Job: the first reduction wheel of a servo's gear train. It takes the motor's drive and passes it to a steel pinion fixed in its middle.

Heights are from the floor of the round plastic nest in which it turns. The nest is 15.56 mm across. The motor pinion stands 9.0 mm off the wheel's axis, from −0.3 to 1.5 mm: 11 teeth, module 0.3, 20°, profile shift +0.4, thinned by 0.02 mm. Backlash in the mesh should be 0.08 mm.

The steel pinion has a serrated spigot, 3.53 mm across and 1.2 mm long, which points down. Its end runs on a bush at 0.1 mm and must be the only thrust face. Another wheel passes overhead at 1.8 mm, and the cluster can rise by 0.2 mm.

The motor gives up to 7 mN m. Quantity: 100,000 a year.

With 60 teeth on 9.0 mm centres and 11 on the pinion, this wheel has 49, a reduction of 4.45. Its shift is −0.4 to balance the pinion's, and its teeth are thinned by 0.06 mm to complete the backlash. It measures 15.06 mm over the tips, 0.25 mm clear of the nest all round.

The width is 1.0 mm. The spigot then stands 0.2 mm proud below, as the thrust face, and 0.5 mm remains to the wheel overhead, or 0.3 mm when the cluster has risen.

The tooth force is 7 / 1.65 = 4.2 N, which a 1.0 mm brass tooth carries easily, so I use C360, turned and hobbed. The wheel is a flat disc without a hub. Its 3.5 mm bore is 0.03 mm smaller than the spigot, and the steel serrations bite into the brass to carry the torque. A 0.1 mm chamfer starts the press.

The part in CadQuery (millimetres):

```python
"""First wheel, drawn upside down: z = 0 is its top face, 1.3 mm above the nest's floor, where the spigot enters."""

import math
import cadquery as cq

LEAD_IN = 0.1
PRESSURE_ANGLE = 20.0


class Gear:
    """Involute teeth as the hob leaves them."""

    def __init__(self, module, teeth, shift, backlash=0.02):
        self.module = module
        self.teeth = teeth
        self.shift = shift
        self.backlash = backlash  # its share of the mesh's

    @property
    def tip_d(self):
        return self.module * (self.teeth + 2 + 2 * self.shift)

    @property
    def root_d(self):
        return self.module * (self.teeth - 2.5 + 2 * self.shift)


WHEEL = Gear(0.3, 49, -0.4, backlash=0.06)
WHEEL_1_T = 1.0
WHEEL_1_BORE = 3.5


def tooth_form(gear):
    """The section of a gear, with a tooth on +x."""
    angle = math.radians(PRESSURE_ANGLE)
    pitch_r, root_r, tip_r = gear.module * gear.teeth / 2, gear.root_d / 2, gear.tip_d / 2
    base_r = pitch_r * math.cos(angle)
    thickness = gear.module * (math.pi / 2 + 2 * gear.shift * math.tan(angle)) - gear.backlash

    def half_width(r):
        roll = math.acos(min(base_r / r, 1))
        return thickness / (2 * pitch_r) + math.tan(angle) - angle - math.tan(roll) + roll

    def point(r, a):
        return r * math.cos(a), r * math.sin(a)

    radii, step = (root_r, (root_r + tip_r) / 2, tip_r), 2 * math.pi / gear.teeth
    form = cq.Workplane("XY").moveTo(*point(root_r, -half_width(root_r)))
    for k in range(gear.teeth):
        rise = [point(r, k * step - half_width(r)) for r in radii]
        fall = [point(r, k * step + half_width(r)) for r in reversed(radii)]
        form = (
            form.threePointArc(rise[1], rise[2])
            .threePointArc(point(tip_r, k * step), fall[0])
            .threePointArc(fall[1], fall[2])
            .threePointArc(point(root_r, (k + 0.5) * step), point(root_r, (k + 1) * step - half_width(root_r)))
        )
    return form.close()


gear = WHEEL
width = WHEEL_1_T
bore = WHEEL_1_BORE

wheel = (
    tooth_form(gear)
    .moveTo(0, 0)
    .circle(bore / 2)
    .extrude(width)
    .faces("<Z")
    .edges(cq.selectors.NearestToPointSelector((0, 0, 0)))
    .chamfer(LEAD_IN)
)

result = wheel
```
